The belly of a survey drone has a large opening for changing batteries. This part edges that opening from inside and gives the hatch its seat.

- Datum: the opening's centre on the belly's outer face; x outboard, y forward.
- The belly is 0.8 mm ABS, curved, climbing about 23 mm from the inboard to the outboard side.
- The skin is cut out to 200 × 287 mm, with an ear 214 × 18 mm across the middle.
- Batteries need a clear way of 188 × 261 mm.
- The hatch is 1.6 mm thick and lies flush. Its foam tape, 4 × 4 mm, runs round the clear way and should be squeezed by about 30%.
- Eight M3 hatch screws: x = -88, 0 and 88 at y = ±139, and x = ±102.5 at y = 0. They are undone at every battery change.
- Wall faces stand at x = -114 and x = 111.
- Rain and dust, IP54.
- 200 a year.

The seat has to follow a doubly curved belly, and 200 a year don't pay for a mould, so I print the ring in PA12.

A rim 7 mm wide is bonded inside the skin. Round the ears it shrinks to 3.5 mm: at the full 7 mm it would reach x = 114 and foul the wall at 111.

The ledge lies 4.4 mm below the outer face. The hatch takes 1.6 mm of that, which leaves 2.8 mm for the 4 mm tape, a squeeze of 30%. The ring ends 7.2 mm deep, so the ledge itself is 2.8 mm thick.

Screws driven into bare nylon would wear out with repeated battery changes. Eight bosses of 8 mm therefore have 4 mm holes for melted-in M3 inserts. All of them stand outside the tape, so no screw hole leads into the hull.

The part in CadQuery (millimetres):

```python
"""Right battery frame.

The finished part has its origin at the opening's centre on the belly's outer face. Its x runs outboard along the skin,
its z points down out of the belly, and its y points aft, against the brief's y.
"""

import math
import cadquery as cq

ROOT = 550
BODY = [(0, 226, -345, 48, 72), (100, 220, -341, 46, 69), (200, 207, -328, 42, 61), (300, 186, -305, 36, 48),
        (400, 158, -271, 29, 33), (470, 139, -239, 26, 24), (520, 125, -213, 24, 20.5), (ROOT, 116, -206, 23, 19.5)]
FULLNESS, PEAK = 0.5, 0.455  # fullness aft and peak of the lower curve
SKIN, EDGE = 0.8, 0.6
GLUE = 0.15
RIM = GLUE / 2  # half the bond line between two skins
INSIDE = SKIN + GLUE
PACK_X = 218
HATCH_T = 1.6
HATCH_CORNER = 4
SEAL_FLOOR = 4.4
FRAME_DEPTH = 7.2
EARS, EAR_SCREW_X, EAR_RIM = (214, 18), 102.5, 3.5  # an ear takes a screw in the middle of each long side of the battery hatch; the frame's rim round it clears the walls
BATTERY_HATCH = dict(at=(PACK_X, 0.5), size=(188, 261), ledge=(6, 13), rim=7, ears=EARS,
                     screws=[(x, y) for x in (-88, 0, 88) for y in (-139, 139)] + [(x, 0) for x in (-EAR_SCREW_X, EAR_SCREW_X)])


def faired(rows, column, x):
    """A smooth curve through one column of a table, for x between its second and its last but one row."""
    xs, vs = [r[0] for r in rows], [r[column] for r in rows]

    def slope(i):
        p, q = xs[i] - xs[i - 1], xs[i + 1] - xs[i]
        return ((vs[i] - vs[i - 1]) / p * q + (vs[i + 1] - vs[i]) / q * p) / (p + q)

    k = sum(v <= x for v in xs) - 1
    h = xs[k + 1] - xs[k]
    t = (x - xs[k]) / h
    return (1 - t) ** 2 * ((1 + 2 * t) * vs[k] + t * h * slope(k)) + t * t * ((3 - 2 * t) * vs[k + 1] + (t - 1) * h * slope(k + 1))


def steps(a, b, n):
    return [a + (b - a) * k / n for k in range(n + 1)]


def station(x):
    """Leading edge, trailing edge and depth of the section at x."""
    return [faired(BODY, column, x) for column in (1, 2, 4)]


def foil(x, w):
    """y and z of the lower outer face; w squared is the share of the chord."""
    nose, tail, belly = station(x)
    u = w * w
    crest = belly - RIM - EDGE * PEAK
    return nose + (tail - nose) * u, -(RIM + crest * w * (1 - u) * (1 + FULLNESS * u) / PEAK + EDGE * u)


def skin_point(x, w, depth=0):
    """y and z at a depth under the outer face."""
    y, z = foil(x, w)
    if not depth:
        return y, z
    span = cq.Vector(0.2, *(b - a for a, b in zip(foil(x - 0.1, w), foil(x + 0.1, w))))
    chord = cq.Vector(0, *(b - a for a, b in zip(foil(x, w - 1e-4), foil(x, w + 1e-4))))
    _, ny, nz = chord.cross(span).normalized().toTuple()
    inward = depth / (ny * ny + nz * nz)
    return y + ny * inward, z + nz * inward


def share(x, y):
    nose, tail = station(x)[:2]
    return math.sqrt(max(nose - y, 0) / (nose - tail))


def skin_z(x, y, depth=0):
    """Height of the face that lies at a depth under the skin."""
    aim = y
    for _ in range(8 if depth else 1):
        at, z = skin_point(x, share(x, aim), depth)
        aim += y - at
    return z


def on_skin(x, y, depth=0):
    """The plane that touches the skin there, moved in by the depth; its z points out."""
    dx, dy = skin_z(x + 1, y) - skin_z(x - 1, y), skin_z(x, y + 1) - skin_z(x, y - 1)
    out = cq.Vector(dx, dy, -2).normalized()
    return cq.Plane(cq.Vector(x, y, skin_z(x, y)) - out * depth, cq.Vector(2, 0, dx), out)


def spline(points):
    return cq.Edge.makeSpline([cq.Vector(*p) for p in points], parameters=list(range(len(points))))


def closed(face, *others):
    """A wire of these curves, with straight lines between them; a point stands for a corner."""
    edges = [face, *others]
    ends = [(e.startPoint(), e.endPoint()) if isinstance(e, cq.Edge) else (cq.Vector(*e), cq.Vector(*e)) for e in edges]
    lines = [cq.Edge.makeLine(a[1], b[0]) for a, b in zip(ends, ends[1:] + ends[:1])]
    return cq.Wire.assembleEdges([e for pair in zip(edges, lines) for e in pair if isinstance(e, cq.Edge)])


def hatch_layer(hatch, outer, inner, count=10, points=12):
    """The belly round a hatch between two depths; with outer None, all outside the inner depth."""
    x0, y0 = hatch["at"]
    long, wide = (size / 2 + ledge + hatch["rim"] + 1 for size, ledge in zip(hatch["size"], hatch["ledge"]))
    long += EAR_RIM
    ys = steps(y0 - wide, y0 + wide, points)

    def section(x):
        face = spline([(x, y, skin_z(x, y, inner)) for y in ys])
        if outer is None:
            return closed(face, (x, ys[-1], -120), (x, ys[0], -120))
        return closed(face, spline([(x, y, skin_z(x, y, outer)) for y in ys[::-1]]))

    return cq.Workplane(obj=cq.Solid.makeLoft([section(x) for x in steps(x0 - long, x0 + long, count)]))


def hatch_block(hatch, ledge=1, more=0):
    """A block through the opening, with that share of its ledge and so much more all round."""
    def rounded(length, width, corner):
        return cq.Workplane("XY", origin=(*hatch["at"], 0)).box(length, width, 200).edges("|Z").fillet(corner)

    sizes = [size + 2 * (ledge * wide + more) for size, wide in zip(hatch["size"], hatch["ledge"])]
    block = rounded(*sizes, HATCH_CORNER + ledge * min(hatch["ledge"]) + more)
    if ledge:
        margin = min(more, EAR_RIM)
        block = block.union(rounded(*(size + 2 * margin for size in hatch["ears"]), HATCH_CORNER + margin))
    return block


def hatch_frame(hatch, floor=SEAL_FLOOR, depth=FRAME_DEPTH):
    """A ring bonded inside the belly, with bosses for M3 inserts and a rebate for the hatch."""
    rebate = hatch_block(hatch).intersect(hatch_layer(hatch, None, floor))
    frame = (
        hatch_block(hatch, 1, hatch["rim"])
        .intersect(hatch_layer(hatch, INSIDE, depth))
        .cut(rebate)
        .cut(hatch_block(hatch, 0))
    )
    x0, y0 = hatch["at"]
    screws = [on_skin(x0 + x, y0 + y, HATCH_T + 0.05) for x, y in hatch["screws"]]
    for plane in screws:
        frame = frame.union(cq.Workplane(plane).circle(4).extrude(-6.2))
    for plane in screws:
        frame = frame.cut(cq.Workplane(plane).circle(2).extrude(-5.2))
    return frame


def laid_flat(part, plane):
    """A piece of the belly with its own origin on that plane."""
    return cq.Workplane(obj=part.val().moved(cq.Location(plane).inverse))


BATTERY_PLANE = on_skin(*BATTERY_HATCH["at"])

result = laid_flat(hatch_frame(BATTERY_HATCH), BATTERY_PLANE)
```
